A dicing saw grinds narrow streets through glass, ceramic and moulded packages held on tape. This part is its cutting wheel, clamped between two flanges and worn away in use. Positions are from the spindle axis.

- Pilot: 39.990 to 39.995 mm diameter, with a lead-in.
- Flange lands: 48 to 52 mm diameter on both sides, 1,000 N clamp force. They alone pass on the torque, up to 0.72 N m.
- Guard: accepts 58 mm nominal diameter at most.
- Speed: up to 30,000 rpm.
- Free rim: 2.4 mm for the cut, plus at least 0.5 mm for wear.
- Kerf: 0.25 mm at most, with upright walls; the cut runs 0.1 mm into the tape.
- The rim must make electrical contact with the chuck.
- Cooling: deionised water at 20 to 25 °C.
- It must fit either way round.

We need 50,000 a year from a powder-metal shop.

The free rim sets the diameter: 52 + 2 × 2.9 = 57.8 mm at least, and the guard stops at 58 mm, so I take 58 mm.

The wheel is a plain ring, 0.2 mm thick. That leaves 0.05 mm of the kerf for wobble and proud grains. A thinner ring would bend more easily, since stiffness falls with the cube of thickness.

It is diamond grit in sintered bronze, which conducts, and it is abrasive from bore to rim, so there is no joint in a 0.2 mm wall. The powder is pressed as a flat ring and sintered under load to keep it flat. Both faces are then lapped, and bore and rim are ground.

The 40 mm bore slides on the pilot. It needs no keyway: at a friction factor of 0.15 the lands hold 0.15 × 1,000 × 2 × 0.025 = 7.5 N m.

The rim is square, because the slope of a pointed one could reach above the 0.1 mm cut in the tape and mark the work. Two like faces let it fit either way round.

The model, in CadQuery:

```python
"""Blade. Straight wheel, abrasive from bore to rim. The rim is square: the grit does the cutting."""

import cadquery as cq

OUTSIDE_D = 58
BORE_D = 40  # ring blade standard: slides on the 40 mm pilot of a dicing saw's blade flange
THICKNESS = 0.2

result = (
    cq.Workplane("XY")
    .circle(OUTSIDE_D / 2)
    .circle(BORE_D / 2)
    .extrude(THICKNESS)
)
```
